Owners set the pump's flow with this part, by thumb, under water. It must stay where it is put, never shut the flow off, and stand 0.5 N·m against its stops. 100,000 a year.

It turns in the housing's outlet socket. Measure forward from the socket's floor, angles anticlockwise from the right, seen from the front. The floor has two windows, left and right: 110° sectors from radius 1.1 to 5.4, cropped to 7.8 mm high. The bore is 15.2 mm and opens to 15.8 mm at 3.8. From there on, the socket's wall has a cut-out from 255° to 375°. The socket is 18.2 mm outside.

An O-ring, 12.5 × 1.5 mm, seals in the narrow bore. A fixed nozzle closes the socket from 6.15 on. Outside, there is room between the housing's face at 3.4 and the diffuser at 9.3. On that face, from radius 12 to 13.8 and from 67° to 88°, a wedge-shaped mark for a pointer widens clockwise, toward full flow.

The shutter must be inside the socket and the thumb outside, so this is a cup and a ring in one piece, joined by a spoke through the cut-out. The spoke spans 30° of the 120°, which leaves a 90° turn and makes the cut-out's ends the stops.

The cup's floor is 1.2 mm thick and has the same two windows as the socket. Aligned they pass 53 mm². After 90° the 110° windows still overlap at four places, 17 mm² in all.

The O-ring sits in a groove at 2.15 and is squeezed 20%. It seals and supplies the friction that holds the setting.

The dial is 22 mm across with a notched rim, and a lever reaches out to radius 15. 0.5 N·m is 33 N at its tip, or about 28 MPa at its root, which acetal carries.

The pointer reaches radius 11.6, just inside the mark. It turns from 45° at full flow to 135° at least flow, but the mark spans only 67° to 88°, so at both ends the pointer stands beside it. To show every setting, the mark on the housing must run from 45° to 135°.

The spoke lies flush with the dial's back, so one core forms both. Two slides form the groove.

CAD program (CadQuery, mm):

```python
"""Regulator. A shutter that turns inside the socket and a dial round it, joined by one spoke; drawn at full flow."""

from math import cos, radians, sin, tan
import cadquery as cq

DRAFT = 0.8
PLAY = 0.15
ORING_GAP = 1.2
GROOVE_W = 2
LEAD_IN = 0.4
PORT_T, PORT_R, PORT_H, PORT_ANGLE = 1.2, (1.1, 5.4), 7.8, 110  # wider than the dial turns, so the least flow is not nil
SOCKET_R = 9.1
SOCKET_BORE_R = 7.6
ORING_Z = 2.15
DIAL_R, DIAL_Z, DIAL_T, DIAL_NOTCHES, NOTCH_R, DIAL_TURN = 11, 4, 5, 36, 0.5, 90
DIAL_BORE_R, POINTER_R, SPOKE_ANGLE, SPOKE_T, LEVER_R, LEVER_W = 9.2, 11.6, 30, 2, 15, 2.4
SLOPE = tan(radians(DRAFT))
GROOVE_R = SOCKET_BORE_R - ORING_GAP
POINTER_AT, SPOKE_FROM = 90 - DIAL_TURN / 2, 270 - SPOKE_ANGLE / 2  # at full flow


def level(z):
    return cq.Workplane("XY", origin=(0, 0, z))


def sector(plane, radii, start, angle):
    """Part of a ring, anticlockwise from start."""
    def at(r, turn):
        return r * cos(radians(start + turn)), r * sin(radians(start + turn))

    inner, outer = radii
    return (
        plane.moveTo(*at(inner, 0))
        .lineTo(*at(outer, 0))
        .threePointArc(at(outer, angle / 2), at(outer, angle))
        .lineTo(*at(inner, angle))
        .threePointArc(at(inner, angle / 2), at(inner, 0))
        .close()
    )


def ports(height):
    """The two windows of the flow valve, alike in socket and regulator."""
    right, left = (
        sector(level(0), PORT_R, side - PORT_ANGLE / 2, PORT_ANGLE).extrude(height) for side in (0, 180)
    )
    return right.union(left).intersect(level(0).rect(2 * SOCKET_R, PORT_H).extrude(height))


def dial():
    notches = (
        level(DIAL_Z)
        .polarArray(DIAL_R + NOTCH_R / 5, 0, 360, DIAL_NOTCHES)
        .circle(NOTCH_R)
        .extrude(DIAL_T, taper=-DRAFT)
    )
    ring = level(DIAL_Z).circle(DIAL_R).extrude(DIAL_T, taper=DRAFT).cut(notches)
    # pointer, and a thumb lever that points straight down at full flow
    for reach, angle in ((POINTER_R, POINTER_AT), (LEVER_R, SPOKE_FROM + SPOKE_ANGLE / 2)):
        arm = level(DIAL_Z).center(reach / 2, 0).slot2D(reach, LEVER_W).extrude(DIAL_T, taper=DRAFT)
        ring = ring.union(arm.rotate((0, 0, 0), (0, 0, 1), angle))
    return ring.cut(level(DIAL_Z).circle(DIAL_BORE_R).extrude(DIAL_T, taper=-DRAFT))


tail, end, bore = SOCKET_BORE_R - PLAY, DIAL_Z + SPOKE_T, PORT_R[1] + PLAY / 3
(back, front), shutter = (ORING_Z - GROOVE_W / 2, ORING_Z + GROOVE_W / 2), PLAY + PORT_T

# shutter and sleeve
regulator = (
    cq.Workplane("XZ")
    .polyline([(0, PLAY), (tail, PLAY), (tail, back), (GROOVE_R, back), (GROOVE_R, front), (tail, front), (tail, end),
               (bore + (end - shutter) * SLOPE, end), (bore, shutter), (0, shutter)])
    .close()
    .revolve(360, (0, 0, 0), (0, 1, 0))
    .cut(ports(shutter))
)

# spoke
spoke = sector(level(DIAL_Z), (GROOVE_R, DIAL_BORE_R + LEAD_IN), SPOKE_FROM, SPOKE_ANGLE).extrude(SPOKE_T)

result = regulator.union(spoke).union(dial())
```
